An ultrasonic vibrator lifts out of its turning holder for each drill change, and its supply must part and meet again without a plug. This part makes that connection from the holder's side.

- Holder: a pocket 10.1 mm long across the radius and 5 deep. Its outer wall is 24.55 mm from the spindle's axis, with 2.05 mm corners; its inner side is open to a bore 41 mm across. Leads arrive from below. Datum: the pocket's floor.
- Vibrator: two flat gold pads at 7.5 mm height, 22.5 mm from the axis, centred 2.54 mm either side of the pocket's middle. They close along the spindle's axis.
- 144 V and 0.5 A at 23 kHz
- 8,000 rpm, or 0.0225 × 838² = 15,800 m/s² sideways
- One per head, 20 heads a year

Pads that close along the axis suit spring pins: they need no alignment beyond the pad's width, and they part by themselves. For 20 a year I buy a standard spring-pin connector with gilt pins in a moulded PA6 body, rated 250 V and 2 A, and bond it in.

The body is 10 × 4 × 6 with full round ends that follow the pocket's corners. It leaves 0.05 mm a side for adhesive, and the pocket's outer wall takes the side load of the turning head. Two 1 mm pins stand 5.08 apart. That leaves 4.08 mm of insulation between them for 144 V. As fitted they rise 1.5 mm above the body, which puts their tips on the pads at 7.5.

CAD program (CadQuery, mm):

```python
"""Stack contacts."""

import cadquery as cq

CONTACT_PITCH, CONTACT_PIN, CONTACT_RISE, CONTACT_BLOCK = 2.54, 1, 1.5, (4, 10, 6)  # the pins stand 1 further out when free


def make_spring_contacts(*ways):
    """For the holder's pocket; it stands on z = 0, the pocket's floor, with its pins pressed in as fitted."""
    width, length, height = CONTACT_BLOCK
    return (
        cq.Workplane("XY")
        .slot2D(length, width, 90)
        .extrude(height)
        .faces(">Z")
        .workplane(origin=(0, 0, height))
        .pushPoints([(0, way * CONTACT_PITCH) for way in ways])
        .circle(CONTACT_PIN / 2)
        .extrude(CONTACT_RISE)
    )


result = make_spring_contacts(-1, 1)
```
